- Fixed guide in a deck's end, in which a flat bar slides. The bar belongs to an extending rail and is locked here by a pin.
- Datum: the deck's end face, on the bar's centreline; plus is outward.
- The bar is 30 mm wide and 20 high. It must be guided closely sideways but stay free up and down.
- The pin is 12 mm, vertical, at +3.
- The rail's bracket comes to +20 when closed. A lug on it passes over the guide, 22 mm above the centreline.
- A support plate lies 20 mm below the centreline, from -142 to -12.
- The rail is 1,220 mm wide, and its skew should be small.
- Worst force along the bar, through the pin: 12.1 kN, both ways.
- Open to rain. 120 a year.

Square tube, 40 x 40 x 4, leaves 32 mm inside: 1 mm on each side of the bar, and 6 mm above and below. Its outside just fills the height between support plate and lug, with 2 mm to spare under the lug.

The pin sets the wall. 12.1 kN on two walls of 4 mm is 12,100 / (12 x 8) = 126 MPa; with 2 mm walls it would be 252, more than the 235 of this S235. The hole is 12.3 mm through both walls, close on the pin, so that the pin is held in double shear. It lies 16 mm from the outer end, which leaves enough steel for a pull.

Length limits skew: 2 mm of total play over 170 mm lets the rail's end wander about 7 mm, which a hand-drawn rail can bear. The tube reaches from -151 to +19, is sawn, drilled in a jig and welded to its support. Both ends stay open, so water and dirt get out.

The part in build123d (millimetres):

```python
"""Lock tube.

The origin is the tube's middle, on the bar's centreline, 66 mm inside the deck's end face; +x is outward and +z up.
RAIL_X, CLEVIS_X, PIN_X and LOCK_TUBE_X are measured from the deck's middle, 737 mm inside that face.
"""

from functools import cache
from build123d import *

RAIL_X = 775
RAIL_PAD_T = 12
CLEVIS_T = 6
CLEVIS_X = RAIL_X - RAIL_PAD_T - CLEVIS_T
LUG_REACH = 17
PIN_X = CLEVIS_X - LUG_REACH
PIN_D = 12
LOCK_TUBE_W, LOCK_TUBE_T, LOCK_TUBE_L = 40, 4, 170  # the rail's one close guide sideways
LOCK_TUBE_X = CLEVIS_X - 1 - LOCK_TUBE_L / 2


def box_tube(width, height, wall):
    """Section of a cold-formed tube, across x."""
    with BuildSketch(Plane.YZ) as sketch:
        RectangleRounded(width, height, 2 * wall)
        RectangleRounded(width - 2 * wall, height - 2 * wall, wall, mode=Mode.SUBTRACT)
    return sketch.sketch


TUBE_HOLE, TUBE_HOLE_D = (PIN_X - LOCK_TUBE_X, 0), PIN_D + 0.3


@cache
def make_lock_tube():
    with BuildPart() as part:
        extrude(box_tube(LOCK_TUBE_W, LOCK_TUBE_W, LOCK_TUBE_T), LOCK_TUBE_L / 2, both=True)
        with Locations(TUBE_HOLE):
            Hole(TUBE_HOLE_D / 2)
    return part.part


result = make_lock_tube()
```
